Inside a prosthetic knee's damper this rod links piston and upper eye. With the piston's top face as zero, the eye's lower face is at 68 mm. Both have M6 × 1 threads 8.5 mm deep. The rod's lower end, 7 mm down in the piston, also backs the relief valve's spring, 4.6 mm across; each 0.1 mm of that depth shifts the relief pressure by about 10 bar. Between them the rod slides 33.8 mm through a bronze bush of 10.08 mm bore, which closes slightly when pressed in, a 10 mm polyurethane seal and a wiper. It pushes with up to 8.5 kN and is wetted by oil below and street dust above. The seal is fitted before the rod passes through it. Build 400 a year.

The rod must be hard for the seal and straight for the bush, so it starts as hardened 10 mm shaft steel. The ends are turned, and 15 µm of hard chrome resists dust and damp. Baking after plating guards the hard steel against hydrogen cracks.

Compression is 8,500 / 78.5 = 108 MPa. Taken as 110 mm between pinned ends, to allow for eye and piston, it would buckle only at π² × 210,000 × 491 / 110² = 84 kN. That is 1,070 MPa, so the rod yields first: even if all of it were as soft as its core, at about 350 MPa, it would bear 350 × 78.5 = 27 kN, three times the push.

The push should go through the shoulders, not the threads. Each 7 mm stub therefore has a 2 mm neck at its root, so the shoulder seats fully. The contact ring from 3 to 4.5 mm radius bears 8,500 / 35 = 240 MPa if the thread takes none. That is the joint's weak point and needs a test.

The lower stub also sets the relief spring, so it is turned to 7 ± 0.05 mm from shoulder to end face. That keeps the rod's share of the error in relief pressure to about 5 bar either way.

A slim cone, 0.5 mm deep over 1.2 mm, leads each end through the seal.

CAD program (FreeCAD, mm):

```python
"""Rod."""

import math
import FreeCAD as App
import Part
from FreeCAD import Vector

CRANK = (-22, 9)  # upper damper pin with the knee straight; x and z from the knee axis, as for the pivot below
PIVOT = (-2, -187)  # lower damper pivot
DAMPER_L = math.dist(CRANK, PIVOT)
ROD_D = 10
ROD_THREAD = 6
ROD_THREAD_L = 7
PISTON_Z = 92.5
PISTON_TOP = 17.5
EYE_L = 19


def half_section(*points):
    """The outline, as radius and height, of a piece that is revolved about Z."""
    corners = [Vector(x, 0, z) for x, z in points]
    return Part.Face(Part.makePolygon(corners + corners[:1]))


ROD_L = round(DAMPER_L - EYE_L - PISTON_Z - PISTON_TOP, 1)  # between its shoulders


def rod_section():
    r, thread = ROD_D / 2, ROD_THREAD / 2
    end = [(0, ROD_THREAD_L), (thread - 0.7, ROD_THREAD_L), (thread, ROD_THREAD_L - 0.7), (thread, 2), (thread - 0.7, 2), (thread - 0.7, 0), (r - 0.5, 0), (r, -1.2)]
    return half_section(*[(x, -z) for x, z in end], *[(x, ROD_L + z) for x, z in reversed(end)])


rod = rod_section().revolve(Vector(0, 0, 0), Vector(0, 0, 1), 360)

result = rod
Part.show(result)
```
